A small servo motor drives a robot's wrist by a toothed belt. I need the part that holds the motor and lets it slide by ±2 mm to tension the belt.

Zero is the motor's axis on the floor of a pocket in the forearm; x points to the driven pulley. The motor hangs in an opening 68 x 63, its face level with the floor. It has a Ø50 pilot, 3 high, and four clearance holes for M5 on Ø70, at 45°; its screws come from below, and there should be no loose nuts above.

The floor has M4 threads, 9 deep, at x 4 and 28, y ±38. The pocket's wall is 46.8 from the axis on the rear and sides. An M4 jack screw, 9 above the floor, pushes toward -x with its tip at x 45. The belt pulls with 200 N. 300 a year, under a dry cover.

What's wanted is a flat slide with something for the jack screw to push on. That is one laser-cut blank with one bend, in DC01 steel, zinc-plated.

The sheet is 3.04 mm thick, so the motor's 3 mm pilot ends just below its top. The pilot's hole is Ø50.3. Four clinch nuts are pressed into Ø6.4 holes, so the motor's screws need no loose nuts.

The rear is a half circle of radius 43.5 round the motor's axis. At the end of the 2 mm travel it still clears the pocket by 1.3 mm. Four slots, 4.5 wide, let the plate slide on its M4 screws.

The tab is 16 wide and 18 high, with its face at x 45 and an inner bend radius of 3. The jack's push bends it by 200 × 9 / (16 × 3.04² / 6) = 73 MPa, well under this steel's yield. Once the screws are tight they hold the plate, and the jack only sets it.

The part in FreeCAD (millimetres):

```python
"""Motor plate of the wrist's belt drive. The jack screw pushes on its tab to tension the belt."""

import math
import FreeCAD as App
import Part
from FreeCAD import Vector

CLEAR = {3: 3.4, 4: 4.5, 5: 5.5, 6: 6.6, 8: 9, 10: 11, 12: 13.5, 16: 18}


def polar(r, angle, centre=(0, 0)):
    return (centre[0] + r * math.cos(math.radians(angle)), centre[1] + r * math.sin(math.radians(angle)))


def ring(r, count, first=0, centre=(0, 0)):
    return [polar(r, first + 360 * k / count, centre) for k in range(count)]


def grid(us, vs):
    return [(u, v) for u in us for v in vs]


def wrap(circles):
    """A band laid anticlockwise round circles (u, v, r): each circle with the angles at which the band meets and leaves it."""
    leave = [math.degrees(math.atan2(b[1] - a[1], b[0] - a[0]) - math.acos((a[2] - b[2]) / math.dist(a[:2], b[:2]))) for a, b in zip(circles, circles[1:] + circles[:1])]
    return [(c, leave[k - 1], leave[k - 1] + (leave[k] - leave[k - 1]) % 360) for k, c in enumerate(circles)]


def oval(circles):
    """The face inside that band."""
    if len(circles) == 1:
        u, v, r = circles[0]
        return Part.Face(Part.Wire(Part.Circle(Vector(u, v, 0), Vector(0, 0, 1), r).toShape()))
    arcs = [[Vector(*polar(c[2], angle, c), 0) for angle in (a, (a + b) / 2, b)] for c, a, b in wrap(circles)]
    edges = []
    for k, arc in enumerate(arcs):
        edges.append(Part.LineSegment(arcs[k - 1][2], arc[0]).toShape())
        edges.append(Part.Arc(*arc).toShape())
    return Part.Face(Part.Wire(edges))


PILOT, BOLT_R = 50, 35
CLINCH_HOLE = 6.4
SLIDE_BOLTS = grid((4, 28), (-38, 38))  # from the motor's axis
SHEET = 3.04


def rounds(places, d):
    return [[(*p, d / 2)] for p in places]


def flat(thickness, outline, openings):
    """A plate with an outline and openings, each the band round its circles."""
    up = Vector(0, 0, thickness)
    return oval(outline).extrude(up).cut([oval(opening).extrude(up) for opening in openings])


SLIDE_R, SLIDE_END, SLIDE_TRAVEL = 43.5, 36, 2
TAB_X, TAB_W, TAB_H, TAB_BEND = 45, 16, 18, 3

outline = [(SLIDE_END - 2, 2 - SLIDE_R, 2), (SLIDE_END - 2, SLIDE_R - 2, 2), (0, 0, SLIDE_R)]
slots = [[(x - SLIDE_TRAVEL, y, CLEAR[4] / 2), (x + SLIDE_TRAVEL, y, CLEAR[4] / 2)] for x, y in SLIDE_BOLTS]
nut_holes = rounds(ring(BOLT_R, 4, 45), CLINCH_HOLE)
plate = flat(SHEET, outline, [*rounds([(0, 0)], PILOT + 0.3), *slots, *nut_holes])

inner = TAB_X - SHEET
outer_r = TAB_BEND + SHEET
bend = (TAB_X - outer_r, outer_r)  # centre of both bend radii, (x, z)


def tab_point(x, z):
    return Vector(x, -TAB_W / 2, z)


outer_bend = [tab_point(*polar(outer_r, angle, bend)) for angle in (-90, -45, 0)]
inner_bend = [tab_point(*polar(TAB_BEND, angle, bend)) for angle in (0, -45, -90)]
profile = Part.Wire([
    Part.LineSegment(tab_point(SLIDE_END, 0), outer_bend[0]).toShape(),
    Part.Arc(*outer_bend).toShape(),
    Part.LineSegment(outer_bend[2], tab_point(TAB_X, TAB_H)).toShape(),
    Part.LineSegment(tab_point(TAB_X, TAB_H), tab_point(inner, TAB_H)).toShape(),
    Part.LineSegment(tab_point(inner, TAB_H), inner_bend[0]).toShape(),
    Part.Arc(*inner_bend).toShape(),
    Part.LineSegment(inner_bend[2], tab_point(SLIDE_END, SHEET)).toShape(),
    Part.LineSegment(tab_point(SLIDE_END, SHEET), tab_point(SLIDE_END, 0)).toShape(),
])
tab = Part.Face(profile).extrude(Vector(0, TAB_W, 0))

result = plate.fuse(tab).removeSplitter()
Part.show(result)
```
